- Joins a robot's screen head to its tilt axis on the right side; a second bracket shares the load.
- Datum: tilt axis; x forward, y up; z outward from the bracket's inner face.
- Head frame: flat back face at x 35, M4 studs at z 19, y −35, 35, 110 and 185. Two 4.2 mm standoffs come through it at z 12, y 82 and 174. They carry a circuit board that crosses the bracket's plane, its front face at x 12, from y 77 to 179.
- Axle: 12 mm body on the datum, three M3 screws from outside on a 23 mm circle.
- Stop bar: 8 mm, M4 thread in its end, at (−49.8, −4.4).
- A fixed motor, 30 mm across, crosses the bracket's plane. Seen from the head it moves on a 40 mm radius, from 39° to 74° above straight back.
- Load: this side's half of a 50 N backward push at y 225, taken by the stop bar.
- 1,000 a year.

The push enters at the top and leaves at the stop bar, so the bracket is a tall rib with a tail. Running it up the whole frame, 236 mm, also stiffens the thin sheet it is bolted to.

It is one piece of 3 mm 5052-H32, cut and bent once. The bent foot lies on the head frame and takes the four studs, with two larger holes round the standoffs.

The rib narrows from 22 mm at y 45 to 8 mm at the top, as the bending does, and stays 4 mm or more in front of the circuit board. At y 75 it is 13 mm wide, and even without the foot's help 25 × 150 / 84.5 gives 44 MPa, well under the alloy's yield.

The motor shapes the rest. The tail passes below it and the rib's rear edge stays in front, each about 3 mm clear at the ends of travel.

Clinch nuts round the axle's hole let its screws go in from outside, with no spanner behind the plate.

CAD program (build123d, mm):

```python
"""Right tilt bracket."""

import math
from build123d import *

CLEAR = {2.9: 3.2, 3: 3.4, 3.5: 3.9, 4: 4.5, 4.2: 4.5, 5: 5.5, 6: 6.6, 8: 8.4}
CLINCH_HOLE = {3: 4.2, 4: 5.4}
CUT_PLAY = 0.4  # of a pilot or pivot in a laser-cut hole
PLATE = 4
YOKE = 3
GEAR_X = 48
GEAR_W = 8
STUB_PCD = 23
TILT_STOP_R = 50
TILT_STOP_DIP = 5
FRAME_Y = 37
FRAME = 2
TILT_STUDS = [(75, z) for z in (-35, 35, 110, 185)]
HEAD_PC_Z = 128
HEAD_PC_PITCH = (136, 92)
CUT = Mode.SUBTRACT
XY = Plane.XY
ORIGIN = [(0, 0)]


def sin(degrees):
    return math.sin(math.radians(degrees))


def cos(degrees):
    return math.cos(math.radians(degrees))


def tan(degrees):
    return math.tan(math.radians(degrees))


def polar(r, angles, centre=(0, 0)):
    return [(centre[0] + r * cos(a), centre[1] + r * sin(a)) for a in angles]


def grid(pitch, centre=(0, 0)):
    return [(centre[0] + i * pitch[0] / 2, centre[1] + j * pitch[1] / 2) for i in (-1, 1) for j in (-1, 1)]


def rods(d, start, end, at=ORIGIN, plane=XY, draft=0.0):
    """Round bodies square to a plane, d across at start, which grow by their draft toward end."""
    length, way = abs(end - start), plane.z_dir * math.copysign(1, end - start)
    feet = [Plane(plane.from_local_coords((x, y, start)), x_dir=plane.x_dir, z_dir=way) for x, y in at]
    return [Solid.make_cone(d / 2, d / 2 + length * tan(draft), length, f) if draft else Solid.make_cylinder(d / 2, length, f) for f in feet]


def bore(*sizes, **how):
    add(rods(*sizes, **how), mode=CUT)


def outline(corners):
    """A flat face through corners (x, y) or (x, y, radius)."""
    with BuildSketch() as sketch:
        Polygon(*[c[:2] for c in corners], align=None)
        for corner in corners:
            if len(corner) > 2 and corner[2] > 0:
                fillet(sketch.vertices().sort_by_distance((*corner[:2], 0))[0], corner[2])
    face = sketch.sketch.face()
    return face if face.normal_at().Z > 0 else -face


def sheet(face, t, plane=XY):
    add(Solid.extrude(plane * face, plane.z_dir * t))


def flange(a, b, angle, t, plane=XY, radius=None):
    """Bends a sheet along its edge a to b, which has the metal on its right; up if the angle is positive, on an inside radius of t unless one is given.
    Gives the flange's plane: x along the bend from its middle, y away from it."""
    p, q, r = plane.from_local_coords((*a, 0)), plane.from_local_coords((*b, 0)), radius or t
    along, up = (q - p).normalized(), plane.z_dir
    axis = Axis((p + q) / 2 + up * (t + r if angle > 0 else -r), along * math.copysign(1, angle))
    add(Solid.revolve(Face(Wire.make_polygon([p, q, q + up * t, p + up * t])), abs(angle), axis))
    turn = Axis((0, 0, 0), axis.direction)
    return Plane(axis.position + ((p + q) / 2 - axis.position).rotate(turn, abs(angle)), x_dir=along, z_dir=up.rotate(turn, abs(angle)))


def tab(w, h, r=3):
    return outline([(-w / 2, 0), (w / 2, 0), (w / 2, h, r), (-w / 2, h, r)])


def on(plane, points):
    """Points of the piece as they lie on one of its flanges."""
    return [tuple(plane.to_local_coords(Vector(*p)))[:2] for p in points]


def holes(d, at, plane=XY, t=PLATE):
    bore(d, -0.5, t + 0.5, at, plane)


TILT_STOP_AT = polar(TILT_STOP_R, [-TILT_STOP_DIP])[0]  # in the head: backward, up
STUB_BOLTS, STUB_D = polar(STUB_PCD / 2, (60, 180, 300)), 12
GEAR_BOLTS = polar(22, (-55, 55))  # empty here; the left bracket, this one's mirror image, holds a gear wheel by them
BRACKET_X = GEAR_X + GEAR_W
HEAD_PC_HOLES = grid(HEAD_PC_PITCH, (0, HEAD_PC_Z))

edge, low, high = FRAME_Y - FRAME - 2 * YOKE, TILT_STUDS[0][1] - 8, TILT_STUDS[-1][1] + 8
rib = [(edge, low), (edge, high), (edge - 8, high, 5), (edge - 13, 75, 20), (7, 45, 20), (7, 21, 10)]
tail = [(-8, 19, 12), (-20, 8, 6), (-TILT_STOP_R - 10, 6, 10), (-TILT_STOP_R - 10, -18, 10), (-12, -28, 15), (edge - 12, low, 6)]
with BuildPart() as part:
    sheet(outline(rib + tail), YOKE)
    foot = flange((edge, high), (edge, low), 90, YOKE)
    sheet(tab(high - low, 21, 5), YOKE, foot)
    holes(CLEAR[4], on(foot, [(0, z, x - BRACKET_X) for x, z in TILT_STUDS]), foot, YOKE)
    holes(CLEAR[5], on(foot, [(0, z, x - BRACKET_X) for x, z in HEAD_PC_HOLES[2:]]), foot, YOKE)
    holes(STUB_D + CUT_PLAY, ORIGIN)
    holes(CLINCH_HOLE[3], STUB_BOLTS)
    holes(CLEAR[3], GEAR_BOLTS)
    holes(CLEAR[4], [(-TILT_STOP_AT[0], TILT_STOP_AT[1])])

result = part.part
```
